- Holds the attitude and heading sensor of a towed sonar body, low in its welded stainless 316 frame.
- Datum: the inner face of a fore-and-aft runner, and the rear edge of a lug that stands square to it and is 56 mm long. The shelf joins both, its top flush with theirs.
- The sensor's centre is 60 mm from the runner and 110 mm behind the lug.
- Its base is 110 mm square and 12 mm thick. Four M6 screws go down through it at 44 mm each way from the centre. Two 8 mm dowels, 30 mm to each side on the line square to the runner, set its heading.
- The sensor weighs 3.2 kg; allow 4 g.
- Seawater to 3,000 m.
- Two needed a year.

A flat plate does this job: 120 x 190 mm of 6 mm 316, laser-cut and welded along one long edge and, for the lug's 56 mm, along one short edge. The width leaves 5 mm beyond the sensor's base on each side. The length reaches 25 mm past it.

Strength doesn't set the thickness. At 4 g the sensor weighs 126 N, 60 mm from the runner, which gives 7 MPa across the 190 mm edge. The threads do: 6 mm gives each M6 screw six full turns, so no nuts have to be reached from below.

The four threads and two dowel holes are made after cutting. The dowel holes are reamed to 7.98 mm, so that 8 mm dowels press in and stay; the heading then returns when the sensor is changed.

CAD program (CadQuery, mm):

```python
"""Sensor shelf.

The origin is the middle of its underside; X points to the runner, Y away from the lug and Z up.
POWER_Y, SONAR_Y, SADDLE_YS, MOTION_Y and SHELF_Y are measured aft from the front of the frame; the lug's middle lies at SADDLE_YS[1].
"""

import cadquery as cq

SIDES = (1, -1)  # port, starboard
FLOOR_W = 60
PLATE_T = 6
DOWEL_D = 8
DOWEL_PRESS = 0.02
POWER_Y, SONAR_Y, SADDLE_PITCH = 1025, 2090, 490
SADDLE_YS = [y + k * SADDLE_PITCH / 2 for y in (POWER_Y, SONAR_Y) for k in (-1, 1)]
SHELF = (120, 190)
MOTION_SCREW = 44
MOTION_DOWEL = 30
MOTION_Y = 1410
SHELF_Y = SADDLE_YS[1] + FLOOR_W / 2 + SHELF[1] / 2


def corners(dx, dy):
    return [(sx * dx, sy * dy) for sx in SIDES for sy in SIDES]


shelf = (
    cq.Workplane("XY")
    .box(*SHELF, PLATE_T, centered=(True, True, False))
    .edges("|Z")
    .fillet(4)
    .faces(">Z")
    .workplane(origin=(0, MOTION_Y - SHELF_Y, PLATE_T))
    .pushPoints(corners(MOTION_SCREW, MOTION_SCREW))
    .hole(6)
    .faces(">Z")
    .workplane(origin=(0, MOTION_Y - SHELF_Y, PLATE_T))
    .pushPoints([(s * MOTION_DOWEL, 0) for s in SIDES])
    .hole(DOWEL_D - DOWEL_PRESS)
)

result = shelf
```
